Design the shell that holds a micro servo's working parts in line. Heights count from its lower rim, x from mid-length.

- Shell above: from 10, 23 x 12 mm outside, 20.9 x 9.9 inside.
- Motor, from below, at x 6.4: Ø10, flats 8 apart along x, face at 9.0, nose Ø4 x 0.7.
- Potentiometer, from below, at x -5.5: 8.8 x 8.6 mm, corners cut 2.3, top at 8.5, bush Ø3.2 x 1.4.
- Under it a board, 12.2 x 9.6 mm, at x -4.2, underside at 2.6; corners at -x notched R1.85 round the screws, at +x rounded R3.
- Gear pin at x 0.6: Ø1, from 7.8 up to 19.6, where the shell above holds its end; 40 N sideways at stall; lowest gear at 10.2.
- Cover below: two pegs on the long walls at x 2.3, 1.1 thick, 1.2 high.
- Three 1.1 mm wires side by side leave at -x, centred at -2.4, through a notch in the cover, 3.6 wide with its floor at -2.85.
- Four 1.2 mm screws at (±10, ±4.5).

Yearly need: 500,000.

Gear centres depend on this piece, so one moulding carries all three axes. It is ABS, cored from below, with draft that widens it to 23.2 x 12.2 mm at the lower rim.

The deck is 1 mm thick over the motor and 1.5 mm over the potentiometer. Each seat has 0.1 mm of slip on its width and four small crush ribs that take up 0.1 mm of interference, so both units sit firmly despite the scatter of their bodies. The motor's nose and the potentiometer's bush centre them in the deck.

The pin is pressed into a Ø0.99 blind bore, 2.4 mm deep, in a web 3.1 mm wide between the seats. Corings on both sides of the web keep the section even.

Lips 0.7 mm high locate the upper shell with a 0.04 mm press. Below, forks grip the cover's pegs, and a tongue reaches down to squeeze the ribbon by 0.2 mm.

The model, in CadQuery:

```python
"""Middle case. The solid's origin lies at its lower rim; the heights among the constants count from the underside of the cover, 4.7 lower."""

import math
import cadquery as cq

LENGTH, WIDTH, CORNER_R = 23, 12, 1.3
WALL = 1.05
THIN_WALL = 1
DRAFT = 0.6
LOWER_SEAM, UPPER_SEAM, SEAM_BEVEL = 4.7, 14.7, 0.1
EDGE_R = 0.3
LEAN = math.tan(math.radians(DRAFT))
SLIP, PRESS = 0.1, 0.04  # on the width of a moulded seat
CRUSH, CRUSH_R = 0.1, 0.4  # crush ribs: interference on the width, radius
OUTPUT_X, STACK_CENTRES = -5.5, 6.1
MOTOR_CENTRES = 5.8
PIN_X = OUTPUT_X + STACK_CENTRES
MOTOR_X = PIN_X + MOTOR_CENTRES
WHEEL_FACE = [0.8, 0.9, 1.8, 3.5]  # first, second, third and output wheel
BOSS_D, BOSS_H, WHEEL_GAP = 2.2, 0.2, 0.25  # thrust bosses at both ends of the gear pin, and the gap from wheel to wheel
WHEEL_Z = [UPPER_SEAM + BOSS_H + sum(WHEEL_FACE[:k]) + k * WHEEL_GAP for k in range(len(WHEEL_FACE))]
RUN = 0.03
PIN_D = 1
PIN_Z = 12.5
PIN_SEAT = 0.99
SCREW_X = 10
SCREW_Y = 4.5
SCREW_CLEAR = 1.35
POST_R = 1.7
SCREWS = [(sx * SCREW_X, sy * SCREW_Y) for sx in (-1, 1) for sy in (-1, 1)]
MOTOR_D = 10
MOTOR_FLATS = 8
MOTOR_NOSE_D = 4
SEAT_TOP, SEAT_DEEP = UPPER_SEAM - THIN_WALL, 3  # the motor lies against the underside of the gear deck
POT_L = 8.8
POT_W = 8.6
POT_CORNER = 2.3
POT_TOP = 13.2
BUSH_D = 3.2
RIB_T, RIB_REACH = 0.9, 4.4  # reach: from the centre line
LIP_H, LIP_L, LIP_BEVEL = 0.7, 3, 0.2
LIP_INSET = WALL + (RIB_T - PRESS) / 2  # the top case is a light press on the lips, and stays on until it is screwed
PEG_X, PEG_T, PEG_H = 2.3, 1.1, 1.2  # the cover's two pegs are a light press in forks of the middle case
FORK_XS = [PEG_X + side * ((PEG_T + RIB_T - PRESS) / 2 + PEG_H * LEAN) for side in (-1, 1)]
LEAD_D = 1.1
LEAD_Z = 2.3
NOTCH_W, LEAD_SQUEEZE = 3 * LEAD_D + 0.3, 0.2  # the tongue grips the insulation


def at(z):
    """The workplane at height z."""
    return cq.Workplane("XY", origin=(0, 0, z - LOWER_SEAM))


def underside(x, z):
    """The workplane at height z that looks down, centred on x."""
    return cq.Workplane(cq.Plane((x, 0, z - LOWER_SEAM), (1, 0, 0), (0, 0, -1)))


def motor_outline(grow=0.0):
    return (
        cq.Sketch()
        .push([(MOTOR_X, 0)])
        .circle(MOTOR_D / 2 + grow)
        .rect(MOTOR_FLATS + 2 * grow, 2 * MOTOR_D, mode="i")
    )


def pot_outline(grow=0.0):
    return (
        cq.Sketch()
        .push([(OUTPUT_X, 0)])
        .rect(POT_L + 2 * grow, POT_W + 2 * grow)
        .reset()
        .vertices()
        .chamfer(POT_CORNER)
        .reset()
    )


high, step = UPPER_SEAM - LOWER_SEAM, SEAT_TOP - SEAT_DEEP
outline = (
    cq.Sketch()
    .rect(LENGTH + 2 * high * LEAN, WIDTH + 2 * high * LEAN)
    .vertices()
    .fillet(CORNER_R + high * LEAN)
)
case = (
    at(LOWER_SEAM)
    .placeSketch(outline)
    .extrude(high, taper=DRAFT)
    .faces(">Z")
    .edges()
    .chamfer(SEAM_BEVEL)
)

# Room for board and wires, which ends round the motor
grow = (step - LOWER_SEAM) * LEAN
room_end = WALL - LENGTH / 2 - grow
room = (
    motor_outline(grow + SLIP / 2)
    .push([((room_end + MOTOR_X) / 2, 0)])
    .rect(MOTOR_X - room_end, WIDTH - 2 * WALL + 2 * grow)
    .push(SCREWS[:2])
    .circle(POST_R, mode="s")
    .reset()
    .clean()
)
case = case.cut(at(LOWER_SEAM).placeSketch(room).extrude(step - LOWER_SEAM, taper=DRAFT))

# Seats of potentiometer and motor, each with four crush ribs on its flats
rib = 2 * CRUSH_R - CRUSH
pot_seat = (
    at(step)
    .placeSketch(pot_outline(SLIP / 2))
    .extrude(POT_TOP - step)
    .cut(
        at(step)
        .center(OUTPUT_X, 0)
        .rarray(POT_L - 2 * POT_CORNER - 1, POT_W + rib, 2, 2)
        .circle(CRUSH_R)
        .extrude(POT_TOP - step)
    )
)
motor_seat = (
    at(step)
    .placeSketch(motor_outline(SLIP / 2))
    .extrude(SEAT_DEEP)
    .cut(
        at(step)
        .center(MOTOR_X, 0)
        .rarray(MOTOR_FLATS + rib, MOTOR_FLATS / 2, 2, 2)
        .circle(CRUSH_R)
        .extrude(SEAT_DEEP)
    )
)
case = case.cut(pot_seat).cut(motor_seat)

# Two corings between the seats keep the walls even
between = at(step).center((OUTPUT_X + MOTOR_X) / 2, 0)
pot_wall = pot_outline(SLIP / 2).wires().offset(WALL).reset().clean()
corings = (
    between.rect(POT_L, 2 * RIB_REACH - SLIP)
    .extrude(SEAT_DEEP)
    .cut(
        at(step)
        .center((OUTPUT_X + MOTOR_X) / 2, 0)
        .rect(POT_L, PIN_D + 2 * WALL)
        .extrude(SEAT_DEEP)
    )
    .cut(at(step).placeSketch(pot_wall).extrude(SEAT_DEEP))
    .cut(at(step).placeSketch(motor_outline(SLIP / 2 + WALL)).extrude(SEAT_DEEP))
    .edges("|Z")
    .edges(">Y or <Y")
    .fillet(EDGE_R)
)
case = case.cut(corings)

# Forks for the cover's pegs, and the tongue that grips the lead in its notch
forks = (
    at(step)
    .pushPoints([(x, side * (RIB_REACH + WALL / 2)) for x in FORK_XS for side in (-1, 1)])
    .rect(RIB_T + 2 * grow, WALL)
    .extrude(LOWER_SEAM - step, taper=DRAFT)
)
tongue = (
    at(LOWER_SEAM)
    .center(WALL / 2 - LENGTH / 2 - (high + grow / LEAN) * LEAN / 2, 0)
    .rect(WALL + high * LEAN - grow, NOTCH_W - SLIP)
    .extrude(LEAD_Z + (LEAD_D - LEAD_SQUEEZE) / 2 - LOWER_SEAM)
)
case = case.union(forks).union(tongue)

# Lips that locate the top case, and the boss under the first gear
end_lips = (
    at(UPPER_SEAM)
    .pushPoints([(side * (LENGTH / 2 - LIP_INSET), 0) for side in (-1, 1)])
    .rect(RIB_T, 2 * (SCREW_Y - POST_R) - 1)
    .extrude(LIP_H)
    .faces(">Z")
    .edges()
    .chamfer(LIP_BEVEL)
)
side_lips = (
    at(UPPER_SEAM)
    .rarray(2 * (SCREW_X - POST_R) - LIP_L, WIDTH - 2 * LIP_INSET, 2, 2)
    .rect(LIP_L, RIB_T)
    .extrude(LIP_H)
    .faces(">Z")
    .edges()
    .chamfer(LIP_BEVEL)
)
boss = at(UPPER_SEAM).center(PIN_X, 0).circle(BOSS_D / 2).extrude(BOSS_H)
case = case.union(end_lips).union(side_lips).union(boss)

# Bores of the three axes, and the ways of the screws
case = (
    case.copyWorkplane(at(WHEEL_Z[0]))
    .pushPoints([(PIN_X, 0)])
    .cskHole(PIN_SEAT, PIN_D + 0.3, 60, WHEEL_Z[0] - PIN_Z)
    .copyWorkplane(underside(OUTPUT_X, POT_TOP))
    .pushPoints([(0, 0)])
    .cskHole(BUSH_D - PRESS, BUSH_D + 0.4, 90, UPPER_SEAM - POT_TOP)
    .copyWorkplane(underside(MOTOR_X, SEAT_TOP))
    .pushPoints([(0, 0)])
    .cskHole(MOTOR_NOSE_D + RUN, MOTOR_NOSE_D + 0.4, 90, THIN_WALL)
)
case = case.cut(
    at(LOWER_SEAM).pushPoints(SCREWS).circle(SCREW_CLEAR / 2 + high * LEAN).extrude(high, taper=DRAFT)
)

# Beside the motor no wall fits between screw and can, so these two ways open into its room
channel_d = SCREW_CLEAR + 2 * high * LEAN + 0.02
run_x, run_y = (SCREW_X - MOTOR_X) / 5, SCREW_Y / 5
for side in (-1, 1):
    channel = (
        at(LOWER_SEAM)
        .pushPoints([(SCREW_X - run_x, side * (SCREW_Y - run_y))])
        .slot2D(
            2 * math.hypot(run_x, run_y) + channel_d,
            channel_d,
            side * math.degrees(math.atan2(run_y, run_x)),
        )
        .extrude(SEAT_TOP - LOWER_SEAM, taper=DRAFT)
    )
    case = case.cut(channel)

result = case
```
